Two pairs of control leads plug into neighbouring sockets of a power module, and swapping them would fire the wrong thyristor. This is the plug for the first socket. Origin: the socket's floor, midway between its two tabs.

- Tabs: 2.8 mm (x) by 0.8 mm (y), centres 4.4 mm apart in y, reaching 10 mm up.
- Socket: 6.4 mm (x) by 9.6 mm (y), 7.5 mm deep, with a recess 2.4 mm wide that reaches to x = -5 mm, centred at y = 1.5 mm. The second socket has its recess at y = -1.5 mm.
- Crimp receptacles: 3.4 x 2 mm, 14 mm long, put in from above. Each has a lance, 1.2 mm wide, that springs out 0.7 mm toward the other receptacle, its edge 6.5 mm above the receptacle's lower end.

A plug in the wrong socket, or turned round, must not touch a tab. Flame class V-0. 20,000 a year.

PA6 V0 is tough enough for snap-in contacts and meets the flame class; injection moulding forms every detail from above and below.

The foot, 6 x 9.2 mm, has 0.2 mm of play all round in the socket. A key, 2 mm wide, stands out to x = -4.8 mm at y = 1.5 mm and starts level with the plug's underside. In the wrong socket, or turned round, it lands on the rim at 7.5 mm. The receptacles sit 4 mm up inside the plug, so in a plug held straight they then hang at 11.5 mm, 1.5 mm above the tabs. The tabs' openings let a plug tip by only about 11° along the tabs' width and 8° across it, which together lower a receptacle by about 1.1 mm, so it stays about 0.4 mm clear. A seat at 3 mm would leave a gap of only 0.5 mm, and a plug tipped by about 8° could touch. The second plug's designer is asked for the same seat of 4 mm. Home, each receptacle takes 6 mm of tab.

The receptacles drop into chambers of 3.6 x 2.2 mm. Below, a shared slot between them ends in a ledge 10.7 mm up, and both lances catch under it with 0.2 mm of play. The tabs enter through 3.2 x 1.2 mm openings with a 45° lead-in. The body rises to 20 mm, which covers the crimps and gives fingers a hold.

The model, in CadQuery:

```python
"""Gate plug."""

import math

import cadquery as cq

DRAFT = 0.6
PLAY = 0.2
TOWER_TOP = 39.5
SOCKET_DEPTH = 7.5
TAB_W = 2.8
TAB_T = 0.8
TAB_PITCH = 4.4
PLUG_L = 5.6
PLUG_W = 8.8
PLUG_TOP = 52
FOOT_L, FOOT_W, FOOT_TOP = 6, 9.2, 42
KEY_L, KEY_W, KEY_TOP = 2, 2, 49
KEY_Y = 1.5  # each key lies toward the module's middle, so a plug enters its own socket only
CLIP_L = 3.4
CLIP_W = 2
CLIP_H = 6.5
LANCE_W = 1.2
CLIP_SEAT, MOUTH = 4, 0.6  # the key is in its way before a tab meets its receptacle, even in a tipped plug
SOCKET_Z = TOWER_TOP - SOCKET_DEPTH


def plug_chambers():
    height = PLUG_TOP - SOCKET_Z - CLIP_SEAT
    length, width = CLIP_L + PLAY, CLIP_W + PLAY
    growth = 2 * height * math.tan(math.radians(DRAFT))
    chamber = (
        cq.Workplane("XY", origin=(0, TAB_PITCH / 2, CLIP_SEAT))
        .rect(length, width)
        .workplane(offset=height)
        .rect(length + growth, width + growth)
        .loft()
    )
    return chamber.union(chamber.mirror("XZ"))


plug = cq.Workplane("XY").rect(PLUG_L, PLUG_W).extrude(PLUG_TOP - SOCKET_Z, taper=DRAFT)
foot = cq.Workplane("XY").rect(FOOT_L, FOOT_W).extrude(FOOT_TOP - SOCKET_Z, taper=DRAFT)

key_length = PLUG_L / 2 + KEY_L
key = (
    cq.Workplane("XY")
    .center(-key_length / 2, KEY_Y)
    .rect(key_length, KEY_W)
    .extrude(KEY_TOP - SOCKET_Z, taper=DRAFT)
)

tabs = (
    cq.Workplane("XY")
    .rarray(1, TAB_PITCH, 1, 2)
    .rect(TAB_W + 2 * PLAY, TAB_T + 2 * PLAY)
    .extrude(CLIP_SEAT)
)

# lead-in for the tabs
mouths = (
    cq.Workplane("XY")
    .rarray(1, TAB_PITCH, 1, 2)
    .rect(TAB_W + 2 * (PLAY + MOUTH), TAB_T + 2 * (PLAY + MOUTH))
    .extrude(MOUTH, taper=45)
)

# ledges for the receptacles' lances
ledges = (
    cq.Workplane("XY")
    .rect(LANCE_W + 2 * PLAY, TAB_PITCH)
    .extrude(CLIP_SEAT + CLIP_H + PLAY, taper=DRAFT)
)

result = (
    plug.union(foot)
    .union(key)
    .cut(plug_chambers())
    .cut(tabs)
    .cut(mouths)
    .cut(ledges)
)
```
